Needed: the floor of a waterproof servo, 41 x 20 mm, 5,000 a year. It closes a metal case from below and keeps a circuit board seated. Heights are from the joint with the case, x from the middle of the body, in mm.
- It may reach 5 below the joint.
- The motor, 17.4 across at x -10, hangs 1.8 below the joint, its 13 mm end cap 3.4; touch neither.
- The board's underside is 2.7 above the joint. Two foam strips, 13 x 2.2 x 2, are stuck to it at x 9, y ±7.3, and want about 30% squeeze.
- The case's pocket there is 17.2 wide and can locate the cover.
- Four M2 screws enter from below at (±18, ±7.5), heads 3.8 x 0.8, and must seal and not stand out.
- A 0.6 seal cord lies on the case's spigot, 1.1 in from the outside and 0.45 high.
- A rubber grommet, neck 5.5 x 2.4 and 1.2 long, leaves through the +x wall, its middle 1.05 below the joint.

Screw recesses, ribs and a notch in a shallow tray suit injection moulding. PA6-GF30 stays stiff between the four screws in 1.15 mm walls.

The cover is 4.5 mm deep below the joint. Its floor is 1 mm thick, thinned to 0.8 mm under the motor's cap, which then clears it by 0.3 mm.

Two rows of four ribs rise 1.3 mm past the joint. That leaves 1.4 mm for each 2 mm foam strip, the 30% asked for. Their outer ends run 0.05 mm from the pocket's sides, so the same ribs locate the cover sideways.

A rim 0.4 mm thick reaches 0.3 mm up round the case's spigot and shuts the seal cord in. The screw heads sit in recesses 0.9 mm deep, each with a 0.4 mm pocket for an O-ring. The notch for the lead is 5.2 mm wide and reaches 2.1 mm below the joint, so it squeezes the grommet's neck from below and from both sides, while the seal cord presses on its top.

The model, in build123d:

```python
"""Bottom cover. z = 0 is its underside; the joint with the case is at z = 4.5 (CASE_Z)."""

import math
from functools import cache
from build123d import *

LENGTH, WIDTH, CORNER_R = 41, 20, 1.8
CASE_Z = 4.5
WALL, DRAFT, LEAD_IN = 1.15, 0.6, 0.3
FIT = 0.05  # play a side where one layer locates the next
OUTPUT_X = 10
EDGE_R = 0.35
CASE_SCREW_PITCH = (36, 15)
CASE_SCREW = (2, 30)
RELIEF_R, RELIEF_H = 2.1, 0.9
TOP_SCREW_X = 3.4
TOP_SCREW_Y = 8
SCREW_PLAY = 0.2
POST_R, SIDE_POST_R, POST_BLEND = 1.9, 1.6, 1
SEAM_W = 0.15
GLAND_H = 0.45
RIM_T = 0.4
RIM_H = GLAND_H - SEAM_W
SCREW_GLAND = (0.6, 0.4)
GROMMET_H = 2.4
GROMMET_NECK = 5.5
GROMMET_SQUEEZE = 0.15
SHIFT = 0.35
MID_PINION, MID_WHEEL = (0.4, 12, SHIFT), (0.4, 33, -SHIFT)
LAST_PINION, LAST_WHEEL = (0.5, 12, SHIFT), (0.5, 32, -SHIFT)
CENTRE_X = OUTPUT_X - LAST_WHEEL[0] * (LAST_PINION[1] + LAST_WHEEL[1]) / 2
MOTOR_X = CENTRE_X - MID_WHEEL[0] * (MID_PINION[1] + MID_WHEEL[1]) / 2
MOTOR_CAP = (13, 1.6)
FLOOR_T = 1
MOTOR_WELL = 0.2
HAUNCH = 0.8
POCKET_W = 17.2
BOARD_Z = 7.2
PAD_X = 9
PAD_Y = 7.3
PAD_SIZE = (13, 2.2)
PAD_T = 2
PAD_SQUEEZE = 0.6
FLOOR_RIB_T, FLOOR_RIB_PITCH, FLOOR_RIBS = 0.8, 3.6, 4
UP = (Align.CENTER, Align.CENTER, Align.MIN)
DOWN = (Align.CENTER, Align.CENTER, Align.MAX)
CASE_SCREWS = [(i * CASE_SCREW_PITCH[0] / 2, j * CASE_SCREW_PITCH[1] / 2) for i in (-1, 1) for j in (-1, 1)]
TOP_SCREWS = [(TOP_SCREW_X, j * TOP_SCREW_Y) for j in (-1, 1)]


def level(z):
    return Plane.XY.offset(z)


def at_height(points, z):
    return [(x, y, z) for x, y in points]


def edges_at(part, z):
    return part.edges().filter_by(lambda e: abs(e.bounding_box().min.Z - z) + abs(e.bounding_box().max.Z - z) < 1e-4)


def drafted(outline, start_z, end_z):
    """A prism that has this outline at start_z and narrows by the mould's draft toward end_z."""
    with BuildPart() as prism:
        extrude(level(start_z) * outline, amount=end_z - start_z, dir=(0, 0, 1))
        walls = prism.faces().filter_by(lambda f: abs(f.normal_at().Z) < 0.01)
        draft(walls, Plane((0, 0, start_z), z_dir=(0, 0, end_z - start_z)), DRAFT)
    return prism.part


def case_outline(inset=0.0):
    with BuildSketch() as outline:
        RectangleRounded(LENGTH - 2 * inset, WIDTH - 2 * inset, CORNER_R - inset)
    return outline.sketch


def corner_blocks(radius):
    """The four corners of the case, each rounded about its screw."""
    reach = 4 * radius
    with BuildSketch() as blocks:
        with Locations([(x + math.copysign(reach / 2 - radius, x), y + math.copysign(reach / 2 - radius, y)) for x, y in CASE_SCREWS]):
            RectangleRounded(reach, reach, radius)
    return blocks.sketch


def mouth_outline(inset=0.0, side_posts=True):
    """The inside of a moulded layer, less its screw posts."""
    with BuildSketch() as mouth:
        Rectangle(LENGTH - 2 * (WALL + inset), WIDTH - 2 * (WALL + inset))
        add(corner_blocks(POST_R + inset), mode=Mode.SUBTRACT)
        if side_posts:
            with Locations(TOP_SCREWS):
                Circle(SIDE_POST_R + inset, mode=Mode.SUBTRACT)
        on_wall = lambda v: min(LENGTH / 2 - abs(v.X), WIDTH / 2 - abs(v.Y)) < WALL + inset + 1e-4
        fillet(mouth.vertices().filter_by(on_wall), POST_BLEND - inset)
    return mouth.sketch


def head_gland(screw_d):
    """The pocket for the O-ring under a screw head, as (radius, depth)."""
    return screw_d / 2 + SCREW_GLAND[0], SCREW_GLAND[1]


@cache
def bottom_room():
    """What is hollowed out of the bottom cover from above."""
    with BuildPart() as room:
        add(drafted(mouth_outline(side_posts=False), CASE_Z, FLOOR_T))
        fillet(edges_at(room, FLOOR_T), EDGE_R)
        extrude(level(FLOOR_T) * corner_blocks(RELIEF_R + FLOOR_T), amount=RELIEF_H, mode=Mode.SUBTRACT)
        with Locations((MOTOR_X, 0, FLOOR_T)):
            Cylinder(MOTOR_CAP[0] / 2 + 0.5, MOTOR_WELL, align=DOWN)
        extrude(level(CASE_Z) * case_outline(RIM_T), amount=RIM_H)
        with Locations((LENGTH / 2, 0, CASE_Z + RIM_H)):
            Box(3 * WALL, GROMMET_NECK - 2 * GROMMET_SQUEEZE, GROMMET_H - 2 * GROMMET_SQUEEZE + RIM_H, align=DOWN)
        with Locations(at_height(CASE_SCREWS, CASE_Z)):
            Cylinder((CASE_SCREW[0] + SCREW_PLAY) / 2, CASE_Z - RELIEF_H - SCREW_GLAND[1], align=DOWN)
    return room.part


def bottom_ribs():
    """Two rows of ribs that enter the centre case to locate the cover, and press the pads that hold the board on its ledges."""
    inner, outer, top = PAD_Y - PAD_SIZE[1] / 2, POCKET_W / 2 - FIT, BOARD_Z - PAD_T + PAD_SQUEEZE
    with BuildSketch() as foot:
        with Locations((0, inner)):
            Rectangle(FLOOR_RIB_T, WIDTH / 2 - HAUNCH - inner, align=(Align.CENTER, Align.MIN))
    with BuildPart() as rib:
        with Locations((0, inner, CASE_Z)):
            Box(FLOOR_RIB_T, outer - inner, top - CASE_Z, align=(Align.CENTER, Align.MIN, Align.MIN))
        chamfer(edges_at(rib, top).sort_by(Axis.Y)[-1], LEAD_IN)
        extrude(level(CASE_Z) * foot.sketch, amount=FLOOR_T - CASE_Z, taper=-DRAFT)
    with BuildPart() as ribs:
        with Locations((PAD_X, 0), Location((PAD_X, 0), 180)):
            with GridLocations(FLOOR_RIB_PITCH, 0, FLOOR_RIBS, 1):
                add(rib.part)
    return ribs.part


with BuildPart() as cover:
    add(drafted(case_outline(), CASE_Z + RIM_H, 0))
    fillet(edges_at(cover, 0), EDGE_R)
    extrude(corner_blocks(RELIEF_R), amount=RELIEF_H, mode=Mode.SUBTRACT)
    with Locations(at_height(CASE_SCREWS, RELIEF_H)):
        Cylinder(*head_gland(CASE_SCREW[0]), align=UP, mode=Mode.SUBTRACT)
    add(bottom_room(), mode=Mode.SUBTRACT)
    add(bottom_ribs())

result = cover.part
```
